In a kerosene heater the flame burns inside a steel tube, 148.8 mm in bore. This part closes the tube's outlet end: it keeps the flame in while the burnt gas gets out.

What it must do:
- Be welded into the tube, flush with its end.
- Stand across the core of the flame, within at least 40 mm of the axis.
- Leave at least 4,500 mm² open for the gas, spread evenly round the axis.
- Reach no more than 20 mm beyond the tube's end.
- Run at about 720 °C, heating and cooling several times a day, without buckling to and fro or scaling away.
- Need no coating.

Some 60,000 are made a year.

At 720 °C no paint lasts, so the sheet itself must resist scale. I use 1 mm stainless 430, which also costs less than nickel grades. It is blanked, drawn, trimmed and pierced.

The middle is closed out to 45 mm from the axis and domed 16 mm toward the outlet. A flat disc held at its rim would buckle either way as it heats. The dome already leans one way, so it simply grows outward. It ends 4 mm beyond the tube.

Round it stand twelve 24 mm ports on a 57 mm radius. They give 12 × 452.4 = 5,429 mm². The webs between them are 5.5 mm wide, about as narrow as I want in glowing sheet.

A 12 mm rim turns toward the outlet and fits the tube's bore, where it is spot welded.

The part in CadQuery (millimetres):

```python
"""Baffle. Z points toward the outlet; the tube ends at z = 12, level with the rim."""

import cadquery as cq

CHAMBER_R = 75
CHAMBER_T = 0.6
END_T = 1
END_RIM = 12
END_R = 3
BAFFLE_R, BAFFLE_H, BAFFLE_PORTS, PORT_R, PORT_D = 42, 16, 12, 57, 24


def rounded(*corners):
    """A polygon; a third number rounds that corner."""
    points = [c[:2] for c in corners]
    s = cq.Sketch().polygon(points + points[:1])
    for x, y, r in (c for c in corners if len(c) > 2):
        s = s.reset().vertices(cq.selectors.NearestToPointSelector((x, y, 0))).fillet(r)
    return s.reset()


def dish(inset):
    """What lies over the sheet's flame side, or over its outlet side; the flat's outlet side is z = 0."""
    r, floor = CHAMBER_R - CHAMBER_T - inset, inset - END_T
    shift = inset * 0.3
    profile = rounded(
        (0, floor + BAFFLE_H),
        (BAFFLE_R - 26 + shift, floor + BAFFLE_H, 20 + inset),
        (BAFFLE_R - 2 + shift, floor, 8 - inset),
        (r, floor, END_R + END_T - inset),
        (r, 30),
        (0, 30),
    )
    return cq.Workplane("XZ").placeSketch(profile).revolve(360, (0, 0, 0), (0, 1, 0))


above_rim = (
    cq.Workplane("XY")
    .workplane(offset=END_RIM)
    .circle(CHAMBER_R)
    .circle(PORT_R)
    .extrude(30 - END_RIM)
)

ports = (
    cq.Workplane("XY")
    .workplane(offset=-2)
    .polarArray(PORT_R, 0, 360, BAFFLE_PORTS)
    .circle(PORT_D / 2)
    .extrude(4)
)

result = dish(0).cut(dish(END_T)).cut(above_rim).cut(ports)
```
